- Function: turns a robot's hollow wrist drive tube, driven by a pinion beside it.
- Pinion: module 3, 34 teeth, 20° pressure angle, 26 mm wide, 144 mm between axes.
- Tube: 40 mm outside, 40.02 mm at the wheel's seat, with a low key 12 x 6 x 22.
- Along the tube, a circlip stands at 0 and a ball bearing's inner ring at 28 mm. The wheel fills this space. The pinion's teeth lie from 0 to 26 mm.
- A fixed plate lies level with the 28 mm mark, and another gear turns 4 mm beyond the circlip's side.
- 82 N m when the motor's brake closes; up to about 2,000 rpm, in oil.
- One per arm, 600 a year.

With 96 teeth in the pair, the wheel gets 62. The brake's torque gives 82 / 0.093 = 0.9 kN at the teeth, so strength isn't the problem. At 2,000 rpm the rim runs at 19 m/s, and noise and wear are. Hence 16MnCr5, hobbed with 0.04 mm left on each flank, case-hardened, ground in the bore, and honed from that bore.

The blank stays a solid disc: it needs no second forming step, and keeps round in hardening.

A hub 56 mm across stands 2 mm proud on the bearing's side. It meets the inner ring there and keeps the turning teeth 2 mm off the fixed plate. The other face is flat against the circlip.

The bore is 0.04 mm tighter than its seat on the tube and is shrunk on. The key takes the torque if the grip fails.

CAD program (build123d, mm):

```python
"""A5 wheel."""

import math
from collections import namedtuple
from build123d import *

STOCK = 4  # left on cast faces that are machined
PRESS = 0.01
LEAD = 1  # lead-in chamfer
POINTED = 25  # larger drills leave a flat floor
PITCH = {3: 0.5, 4: 0.7, 5: 0.8, 6: 1, 8: 1.25, 10: 1.5, 12: 1.75, 14: 1.5, 16: 2, 18: 1.5, 22: 1.5, 36: 2, 95: 2}
TAP_DRILL = {3: 2.5, 4: 3.3, 5: 4.2, 6: 5, 8: 6.8, 10: 8.5, 12: 10.2, 14: 12.5, 16: 14, 18: 16.5, 22: 20.5, 36: 34}
KEYS = {20: (6, 6.5, 12.8), 32: (10, 11, 19.3), 40: (12, 17, 23.3), 60: (12, 27, 33.3)}  # by shaft: width, floor and roof from the axis; 40 and 60 take the low key 12 x 6
BACKLASH = 0.08
GROOVE_WIDE = 4
GROOVE_DEEP = 2.4
WAYS = {"+X": (1, 0, 0), "-X": (-1, 0, 0), "+Y": (0, 1, 0), "-Y": (0, -1, 0), "+Z": (0, 0, 1), "-Z": (0, 0, -1)}
Land = namedtuple("Land", "at inner outer stock", defaults=[STOCK])  # a machined ring face
Pad = namedtuple("Pad", "at length width stock", defaults=[STOCK])  # a machined flat
Bore = namedtuple("Bore", "at radius depth cored lead", defaults=[0, LEAD])  # from its mouth inward; cored: the radius before
Groove = namedtuple("Groove", "at radius")  # in a face, for an O-ring
Recess = namedtuple("Recess", "at radius depth")  # in a bore's wall, from its near flank inward


def on(way, x=0, y=0, z=0):
    """The plane at a point that looks along an axis, or at an angle from +x toward +z."""
    if way in WAYS:
        return Plane((x, y, z), (0, 1, 0) if "X" in way else (1, 0, 0), WAYS[way])
    return Plane((x, y, z), (0, 1, 0), (math.cos(math.radians(way)), 0, math.sin(math.radians(way))))


def polar(radius, angle, x=0, y=0):
    return x + radius * math.cos(math.radians(angle)), y + radius * math.sin(math.radians(angle))


def four(x, y):
    return [(x, y), (-x, y), (-x, -y), (x, -y)]


def outline(corners, at=Plane.XY):
    """A sketch through corners (u, v) or (u, v, radius)."""
    points, bends = [Vector(*c[:2]) for c in corners], []
    for k, here in enumerate(points):
        back, ahead = points[k - 1] - here, points[(k + 1) % len(points)] - here
        if len(corners[k]) < 3 or not corners[k][2]:
            bends.append([here])
            continue
        half = math.radians(back.get_angle(ahead)) / 2
        run = min(corners[k][2] / math.tan(half), 0.48 * back.length, 0.48 * ahead.length)
        back, ahead = back.normalized(), ahead.normalized()
        bends.append([here + back * run, here + (back + ahead).normalized() * run * math.tan(half) * (1 / math.sin(half) - 1), here + ahead * run])
    edges = []
    for bend, following in zip(bends, bends[1:] + bends[:1]):
        edges += [Edge.make_three_point_arc(*bend)] if len(bend) == 3 else []
        edges.append(Edge.make_line(bend[-1], following[0]))
    return at * Face(Wire(edges))


def oblong(length, width, radius=0, x=0, y=0):
    return [(x + u, y + v, radius) for u, v in four(length / 2, width / 2)]


def turn(profile, at=Plane.XY, mode=Mode.ADD):
    """Revolves corners (radius, height) about the plane's normal."""
    seam = (at.x_dir * -0.6 - at.y_dir * 0.8).normalized()
    revolve(outline(profile, Plane(at.origin, seam, seam.cross(at.z_dir))), Axis(at.origin, at.z_dir), mode=mode)


def slab(corners, at, depth, mode=Mode.ADD):
    extrude(outline(corners, at), depth, dir=at.z_dir, mode=mode)


def drilled(holes):
    """Diameter and depth of the drill that goes first."""
    if "tap" in holes.kind:
        return TAP_DRILL[holes.d], holes.depth + (3 * PITCH[holes.d] if holes.kind == "tap" else 1)
    return (holes.d - 0.3, holes.depth + 2) if holes.kind == "ream" else (holes.d, holes.depth + (holes.kind == "drill"))


def cutters(cut):
    """The solids that one machined feature takes away."""
    if isinstance(cut, Pad):
        return [Solid.extrude(outline(oblong(cut.length, cut.width), cut.at), cut.at.z_dir * (cut.stock + 1))]
    if isinstance(cut, Land):
        profile = [(cut.inner, 0), (cut.outer, 0), (cut.outer, cut.stock + 1), (cut.inner, cut.stock + 1)]
    elif isinstance(cut, Groove):
        profile = oblong(GROOVE_WIDE, 2 * GROOVE_DEEP, x=cut.radius)
    elif isinstance(cut, Recess):
        profile = [(0, -cut.depth), (cut.radius, -cut.depth), (cut.radius, 0), (0, 0)]
    elif isinstance(cut, Bore):
        mouth = [(cut.radius, -cut.lead), (cut.radius + cut.lead, 0)] if cut.lead else []
        profile = [(0, -cut.depth), (cut.radius, -cut.depth), *mouth, (cut.radius + cut.lead, 1), (0, 1)]
    elif cut.kind == "spot":
        profile = [(0, -cut.depth), (cut.d / 2, -cut.depth), (cut.d / 2, 2), (0, 2)]
    else:
        d, deep = drilled(cut)
        wall = [(d / 2, -cut.depth), (cut.d / 2, -cut.depth)] if d != cut.d else []
        profile = [(0, -deep - d / 2 * math.tan(math.radians(31 if cut.kind == "jig" else 20 * (d <= POINTED)))), (d / 2, -deep), *wall, (cut.d / 2, 2), (0, 2)]
    tool = Solid.revolve(outline(profile, Plane.XZ), 360, Axis.Z)
    return [tool.moved(cut.at.location * Pos(*spot)) for spot in getattr(cut, "spots", [(0, 0)])]


def machine(cuts):
    """Cuts the features in their order; those that lie apart are cut together."""
    tools = []
    for cut in cuts.values():
        for tool in cutters(cut):
            box = tool.bounding_box(optimal=False)
            tools.append((tool, box, max((rank + 1 for _, other, rank in tools if box.overlaps(other)), default=0)))
    for k in sorted({rank for *_, rank in tools}):
        add([tool for tool, _, rank in tools if rank == k], mode=Mode.SUBTRACT, clean=False)


def keyway(shaft, low, high):
    width, _, roof = KEYS[shaft]
    slab(oblong(roof, width, x=roof / 2), on("+Z", z=low), high - low, Mode.SUBTRACT)


def half_tooth(module, teeth, radius):
    """Half the angle that an involute tooth of 20 degrees spans at a radius."""
    base = module * teeth / 2 * math.cos(math.radians(20))
    involute = lambda r: math.tan(a := math.acos(min(base / r, 1))) - a
    return math.degrees((math.pi * module / 2 - BACKLASH) / (module * teeth) + involute(module * teeth / 2) - involute(radius))


def cut_teeth(module, teeth, low, high):
    """Spur teeth, with one tooth on +x."""
    root, tip, base = module * (teeth / 2 - 1.25), module * (teeth / 2 + 1.1), module * teeth / 2 * math.cos(math.radians(20))
    radii = [max(root, base) + (tip - max(root, base)) * (k / 5) ** 1.5 for k in range(6)]
    spot = lambda r, way: Vector(*polar(r, way * (180 / teeth - half_tooth(module, teeth, r))), low)
    edges = [Edge.make_spline([spot(r, way) for r in radii]) for way in (1, -1)]
    edges += [Edge.make_line(spot(root, way), spot(base, way)) for way in (1, -1) if base > root]
    edges += [Edge.make_three_point_arc(spot(r, 1), (r, 0, low), spot(r, -1)) for r in (root, tip)]
    gap = Solid.extrude(Face(Wire(edges)), (0, 0, high - low))
    add([gap.moved(Rot(0, 0, (k + 0.5) * 360 / teeth)) for k in range(teeth)], mode=Mode.SUBTRACT)


Gear = namedtuple("Gear", "module teeth bore wide hub long keyed capped", defaults=[True, False])  # teeth from z = 0 to wide; a hub of that radius on to long
CAP_R, CAP_DEEP = 20, 3.5  # seat of a disc that shuts a capped gear's bore and keyway against the oil; this wheel has none
REAR_MODULE = 3
REAR_WHEEL = 62
A5_WHEEL = Gear(REAR_MODULE, REAR_WHEEL, 40, 26, 28, 28)


def tip_of(teeth):
    return teeth.module * (teeth.teeth / 2 + 1)


def gear_bore(gear):
    """The radius of the bore, less than nominal by PRESS for the shrink fit."""
    return gear.bore / 2 - PRESS


def gear_profile(gear, stock=0):
    bore, tip = gear_bore(gear) - stock, tip_of(gear)
    mouth = [(bore, CAP_DEEP), (CAP_R, CAP_DEEP), (CAP_R, 0.4), (CAP_R + 0.4, 0)] if gear.capped else [(bore, 1), (bore + 1, 0)]
    return [*mouth, (tip - 1, 0), (tip, 1), (tip, gear.wide - 1), (tip - 1, gear.wide), (gear.hub, gear.wide), (gear.hub, gear.long - 1), (gear.hub - 1, gear.long), (bore + 0.5, gear.long), (bore, gear.long - 0.5)]


gear = A5_WHEEL
cuts = {}

with BuildPart() as part:
    turn(gear_profile(gear))
    cut_teeth(gear.module, gear.teeth, -1, gear.wide + 1)
    if gear.keyed:
        keyway(gear.bore, 0, gear.long)
    machine(cuts)

result = part.part
```
